Two of these carry a push-along toy rover, one at the front and one at the rear. The rear one also drives a gearbox. One design should serve both.

Positions are from the axle's middle:
- Chassis: 3.25 mm holes in side walls whose outer faces are 47 mm apart.
- Hubs: pressed on by hand press. Their blind bores are 2.56 mm wide from 33.5 mm out, and end 41.5 mm out.
- Gear, rear only: a 2.96 mm bore from 6.7 to 14.5 mm on one side. The axle is pushed through chassis and gear from the far end, with one hub already fitted.
- Load: 30 N at each wheel, 16.5 mm outside the wall's middle.
- Torque: 0.1 N m into the gear.
- 200,000 a year; workers should not have to check which way round it goes.

Bending sets the thickness: 30 × 16.5 = 495 N mm on a 3 mm round gives 187 MPa. Plated C10C wire bears that, and can be cut and formed cold without any turning.

The axle has to pass through the gear before it grips it. Both ends are therefore reduced to 2.6 mm over 8 mm. Even with a knurl standing 0.16 mm over size they slide through the 2.96 mm bore, and then grip the hubs. A short cone leads from one diameter to the other.

A second knurl, 27 mm long, lies evenly about the middle. It grips the gear on whichever side it sits, so the axle fits either way round; at the front it does no harm. At 3.16 mm it still passes the 3.25 mm holes.

The length is 83 mm, from one hub's floor to the other's, and both ends are pointed by 0.3 mm.

CAD program (FreeCAD, mm):

```python
"""Axle."""

import FreeCAD as App
import Part
from FreeCAD import Vector

LEAD = 0.4  # chamfer that leads a part into its seat
AXLE_D = 3
AXLE_L = 83
AXLE_POINT = 0.3
AXLE_END_D = 2.6
KNURL_L = 8


def turned(profile):
    """A solid of revolution about the Z axis, from (radius, height) corners."""
    points = [Vector(r, 0, z) for r, z in profile]
    face = Part.Face(Part.makePolygon(points + points[:1]))
    return face.revolve(Vector(0, 0, 0), Vector(0, 0, 1), 360)


def pin_profile(diameter, length, point, steps=()):
    """Half the section of a pin that is pointed at both ends; steps: the corners of its flank between them."""
    # the knurl is rolled on but not drawn
    r, end = diameter / 2, length / 2
    return [(0, -end), (r - point, -end), (r, point - end), *steps, (r, end - point), (r - point, end), (0, end)]


AXLE_STEP = [(AXLE_D / 2, AXLE_L / 2 - KNURL_L - LEAD), (AXLE_END_D / 2, AXLE_L / 2 - KNURL_L)]
AXLE = pin_profile(AXLE_END_D, AXLE_L, AXLE_POINT, [*[(r, -z) for r, z in reversed(AXLE_STEP)], *AXLE_STEP])


def make_axle():
    """Knurled on both its thinner ends, and in the middle."""
    return turned(AXLE)


result = make_axle()
Part.show(result)
```
